This part is the fixed half of a friction pivot from which a loaded 0.42 kg box hangs under a quadcopter, one a year. Datum is the pivot's axis, which runs across the craft. An M4 rod passes along it. At 22 mm to each side of the middle, a brass sleeve presses inward on the part with 410 N; the sleeves' faces reach from 2.1 to 3 mm radius and rub there when the tilt is set by hand. The part is held up against a flat wooden plate, 44 mm wide, by four M3 screws at 13.5 and 24.5 mm ahead of the axis, 8 mm to each side. A sharp climb at 2.5 g pulls down with about 10 N, and a hard landing pushes up with about 40.

The rod's knuckle, rubbing faces and mounting flange can all come from one strip, laser-cut and curled at its end. Bearing blocks would add parts and screws for the same job.

The knuckle has an inner radius of 2.2 mm, so the M4 rod turns freely, and it runs the full 44 mm between the sleeves. Its curl of 270° closes far enough to hold the rod.

Steel of 1.5 mm gives the knuckle's ends a rim from 2.2 to 3.7 mm radius, which covers the sleeves' faces. They touch over about 10 mm², so 410 N gives some 40 MPa, which mild steel bears. The 10 N of a climb and the 40 N of a landing, which the wood backs, matter little beside that.

The leaf reaches 31 mm from the axis, which leaves 6.5 mm beyond the far screws. DC01 curls cold without cracking, and zinc plating follows. The free corners are rounded by 3 mm.

The part in FreeCAD (millimetres):

```python
"""Pivot leaf, drawn upside down: its face at z = -3.7 goes up against the wood.

The pivot's axis is y, and -x points ahead.
"""

import math

import FreeCAD as App
import Part
from FreeCAD import Vector

M3_CLEAR = 3.4
HALF_W = 22
STEEL_T = 1.5
LEAF_CORNER = 3
CURL = 270
PIVOT_CURL_R = 2.2
PIVOT_LEAF_L = 31
PIVOT_LEAF_W = 2 * HALF_W
PIVOT_LEAF_HOLES = [(-x, y) for x in (13.5, 24.5) for y in (-8, 8)]
thickness = STEEL_T
radius = PIVOT_CURL_R
length = PIVOT_LEAF_L
width = PIVOT_LEAF_W
corner = LEAF_CORNER
holes = PIVOT_LEAF_HOLES
outer = radius + thickness


def curl_point(r, angle):
    """Point on the curl's side profile, angle in degrees from its lowest point."""
    a = math.radians(angle)
    return Vector(r * math.sin(a), -width / 2, -r * math.cos(a))


# Side profile: the flat and the curl in one outline
tip_outer = Vector(-length, -width / 2, -outer)
tip_inner = Vector(-length, -width / 2, -radius)
outer_arc = [curl_point(outer, a) for a in (0, CURL / 2, CURL)]
inner_arc = [curl_point(radius, a) for a in (CURL, CURL / 2, 0)]
profile = Part.Wire([
    Part.LineSegment(tip_outer, outer_arc[0]).toShape(),
    Part.Arc(*outer_arc).toShape(),
    Part.LineSegment(outer_arc[2], inner_arc[0]).toShape(),
    Part.Arc(*inner_arc).toShape(),
    Part.LineSegment(inner_arc[2], tip_inner).toShape(),
    Part.LineSegment(tip_inner, tip_outer).toShape(),
])
leaf = Part.Face(profile).extrude(Vector(0, width, 0))

corner_edges = [
    e for e in leaf.Edges
    if abs(e.CenterOfMass.x + length) < 1e-4 and abs(e.Length - thickness) < 1e-4
]
leaf = leaf.makeFillet(corner, corner_edges)

for x, y in holes:
    leaf = leaf.cut(Part.makeCylinder(M3_CLEAR / 2, thickness, Vector(x, y, -outer)))

result = leaf
Part.show(result)
```
